Two metal shells house the controller at the end of a drone's arm, and this part keeps spray from entering between their rims, which stand 1.6 mm apart and are 2 mm thick. From the motor's axis, x outward along the arm, the rims' outer edge has corners at (65, ±19), (28, ±44), (−28, ±44) and (−56, ±29) mm, rounded to 18 mm; a 40 mm arm tube enters through the side at x = −56, and a spacer ring of 8 mm diameter round a bolt at x = 54 sets the gap. It meets water and pesticide, it must come out whole when the shells are opened for service, and 4,000 are needed a year.

The gap is flat and even, so a flat gasket will do, die cut from EPDM sheet, which stands water and weather. The oils and solvents in some pesticides swell EPDM. Diluted in the spray they act slowly, so the seal is looked at whenever the shells are open, and replaced if it has swollen or gone soft.

Sheet of 2 mm in a 1.6 mm gap is squeezed by 20%. The spacer ring sets that squeeze, so tightening the bolt can't crush the rubber.

The strip follows the rims' outer edge and is 4 mm wide, twice the rim's thickness. It can then shift a little inward or outward at assembly and still cover most of the metal.

At the arm tube the ring is open: the strip ends 0.2 mm short of the tube on each side. At the outer end a tab reaches in round the spacer, with an 8 mm hole and 3 mm of rubber beside it. Before the shells are closed, the bolt is pushed through its clearance hole and carries the spacer and the tab, which then hold the seal's outer end. Nothing holds the two free ends beside the tube: they are lined up by eye with the rims' outer edge before the bolt is tightened.

The model, in FreeCAD:

```python
"""Mount seal. Keeps spray from between the shells' rims. The mount is not watertight: its controller is potted, and it drains"""

import math
import FreeCAD as App
import Part
from FreeCAD import Vector

TUBE_D = 40
MOUNT_PLAN, MOUNT_CORNER = [(65, 19), (28, 44), (-28, 44), (-56, 29)], 18
NECK_X = -92
POST_X = 54
SEAL_W = 4
SEAL_T = 2
POST_SPACER_D = 8  # the spacer ring round the bolt; its height of 1.6 sets the seal's squeeze to 20%


def both_sides(points):
    """A closed outline from its +Y half."""
    return [(x, -y) for x, y in reversed(points)] + list(points)


def outline(points, radius):
    """A polygon with rounded corners."""
    corners = [Vector(x, y, 0) for x, y in points]
    arcs = []
    for i, p in enumerate(corners):
        u = (corners[i - 1] - p).normalize()
        v = (corners[(i + 1) % len(corners)] - p).normalize()
        half = u.getAngle(v) / 2
        run = radius / math.tan(half)
        middle = p + (u + v).normalize() * (radius / math.sin(half) - radius)
        arcs.append((p + u * run, middle, p + v * run))
    edges = []
    for i, arc in enumerate(arcs):
        edges.append(Part.Arc(*arc).toShape())
        edges.append(Part.LineSegment(arc[2], arcs[(i + 1) % len(arcs)][0]).toShape())
    return Part.Face(Part.Wire(edges))


def band(x1, x2, width):
    """A round-ended strip along X."""
    r = width / 2
    return Part.Face(Part.Wire([
        Part.LineSegment(Vector(x1, -r, 0), Vector(x2, -r, 0)).toShape(),
        Part.Arc(Vector(x2, -r, 0), Vector(x2 + r, 0, 0), Vector(x2, r, 0)).toShape(),
        Part.LineSegment(Vector(x2, r, 0), Vector(x1, r, 0)).toShape(),
        Part.Arc(Vector(x1, r, 0), Vector(x1 - r, 0, 0), Vector(x1, -r, 0)).toShape(),
    ]))


up = Vector(0, 0, SEAL_T)
plan = outline(both_sides(MOUNT_PLAN), MOUNT_CORNER)
seal = plan.extrude(up).cut(plan.makeOffset2D(-SEAL_W).extrude(up))
neck_w = TUBE_D + 0.4
seal = seal.cut(Part.makeBox(-NECK_X, neck_w, SEAL_T, Vector(NECK_X, -neck_w / 2, 0)))
seal = seal.fuse(band(POST_X, POST_X + 3, 14).extrude(up)).removeSplitter()
seal = seal.cut(Part.makeCylinder(POST_SPACER_D / 2, SEAL_T, Vector(POST_X, 0, 0)))

result = seal
Part.show(result)
```
